- Closes the lower end of a spring balancer on a robot arm, takes the springs' thrust and guides the pull rod.
- Datum: its outer end face; distances run into the can.
- The can is a steel tube, 203 mm outside and 193 mm inside, which starts at 6 mm. The joint is permanent.
- Outer spring: 138 mm inside diameter, 16 mm wire, rests at 14 mm. Inner spring: 106 mm inside diameter, 13 mm wire, rests at 22 mm. They must not rub on each other.
- A 25 mm rod slides through a bush 28 mm outside and 25 mm long.
- Outside, the rod's eye comes within 18 mm of the datum.
- Load: 8.4 kN from both springs, varying with every stroke.
- Three shifts, dust outside. 3,000 a year.

Everything here is round and on one axis, so the foot is turned in one piece. S355 welds readily to the tube.

A 203 mm rim, 6 mm thick, meets the tube's end for the weld, and a 192.8 mm spigot behind it centres the tube. Two steps follow: 136 mm across and 8 mm high for the outer spring, then 102 mm and 12 mm for the inner one. They centre the coils, with 1 and 2 mm of play at the side. The springs stand 3 mm apart, so they could touch only if both shifted fully, in opposite ways.

The steps also make the middle 34 mm thick, which gives the 28 mm bore room for the whole bush behind a wiper. The outer face stays flat, so only the wiper's lip reaches toward the rod's eye.

Without a wiper, the rod would carry dust into the bush at every stroke and wear it. The outer face therefore has a 35 mm seat, 7 mm deep, into which a metal-cased 25 × 35 × 7 mm wiper is pressed after welding. A middle of 30 mm would leave 23 mm behind the seat, 2 mm too little for the bush, which now lies from 8 to 33 mm. The wiper's lip stands out some 3 mm and leaves 15 mm to the eye.

The thinnest ring is 14 mm. Taken as strips from the outer spring to the wall, it bends with 8,400 × 22 / 484 = 380 N·mm per mm, or 12 MPa.

CAD program (CadQuery, mm):

```python
"""Can foot."""

import cadquery as cq

LEAD_IN = 0.8

CAN_D = 203
CAN_WALL = 5
CAN_RIM = 6
CAN_BORE = CAN_D - 2 * CAN_WALL
INNER_SPIGOT, OUTER_SPIGOT, SPRING_STEP, SPRING_SEAT = 102, 136, 8, 14
WIPER_SEAT = (35, 7)  # diameter and depth, for the rod's wiper
FOOT_THICK = 34  # keeps the whole bush behind the wiper

# The stepped outside, with a lead-in on each edge
piece = cq.Workplane("XY").circle(CAN_D / 2).extrude(CAN_RIM).edges("%CIRCLE").chamfer(LEAD_IN)
for d, start, end in (
    (CAN_BORE - 0.2, CAN_RIM, SPRING_SEAT),
    (OUTER_SPIGOT, SPRING_SEAT, SPRING_SEAT + SPRING_STEP),
    (INNER_SPIGOT, SPRING_SEAT + SPRING_STEP, FOOT_THICK),
):
    piece = (
        piece.faces(">Z").workplane()
        .circle(d / 2).extrude(end - start)
        .faces(">Z").edges().chamfer(LEAD_IN)
    )

# The rod's bore and the wiper's seat
result = (
    piece.faces("<Z").workplane()
    .cboreHole(28, *WIPER_SEAT)
    .edges(cq.selectors.RadiusNthSelector(0)).chamfer(LEAD_IN)
    .faces("<Z").edges(cq.selectors.RadiusNthSelector(0)).chamfer(LEAD_IN)
)
```
